- Job: hold a robot's deck 157 mm above its floor plate, at six places.
- Below: 6 mm steel plate with a 6.6 mm hole, M6 x 16 screw from underneath.
- Above: 4 mm steel deck with a 6.6 mm hole, M6 x 16 screw from on top.
- Load: the loaded robot and a leaning guest weigh 774 N together. At worst two of the six carry it, 390 N each, with sideways knocks.
- Room: at four of the places a tyre moves close by, 13 mm or more from the axis. At the other two, the 5 mm thick foot of the caster's bridge lies on the floor plate and ends 9 mm from the axis.
- All six must be equally long, or the deck twists.
- Indoor, sometimes damp.
- 18,000 a year.

At 18,000 a year this should be a plain part. It is 16 mm bright bar in free-cutting steel, faced to 157 mm, tapped M6 at both ends and zinc plated. Facing both ends on a lathe sets the length and keeps the ends square.

Compression does not decide the diameter: 390 N on 201 mm² is 2 MPa. The foot does. After a 0.5 mm chamfer, a ring 15 mm across bears on the plate round the 6.6 mm hole, and this wide seat resists tilting under sideways knocks. Towards the tyre, 5 mm stay free. Towards the bridge's foot it is only 1 mm, which leaves no room for 18 mm bar.

The threads are 15 mm deep. The screws enter 10 mm below and 12 mm above, so neither bottoms. Both ends are alike, so the part cannot be fitted the wrong way up.

CAD program (CadQuery, mm):

```python
"""Spacer."""

import math
import cadquery as cq

SPACER_D = 16
SPACER_L = 157
PITCH = {3: 0.5, 4: 0.7, 5: 0.8, 6: 1, 8: 1, 10: 1.5, 12: 0.75, 14: 1, 16: 1, 22: 1}


def tan(angle):
    return math.tan(math.radians(angle))


def thread_depth(d):
    return 2.5 * d


def drill_depth(d):
    return thread_depth(d) + 4


def blind_thread(d):
    """A tapped hole that goes down from the origin, with its pilot and the drill's point."""
    core = (d - PITCH[d]) / 2
    return (
        cq.Workplane("XZ")
        .polyline([
            (0, 0),
            (0, -drill_depth(d) - core * tan(31)),
            (core, -drill_depth(d)),
            (core, -thread_depth(d)),
            (d / 2, -thread_depth(d)),
            (d / 2, 0),
        ])
        .close()
        .revolve(360, (0, 0), (0, 1))
    )


d = SPACER_D
length = SPACER_L
thread = 6

result = (
    cq.Workplane("XY")
    .circle(d / 2)
    .extrude(length)
    .edges("%CIRCLE")
    .chamfer(0.5)
    .cut(blind_thread(thread).translate((0, 0, length)))
    .cut(blind_thread(thread).rotate((0, 0, 0), (1, 0, 0), 180))
)
```
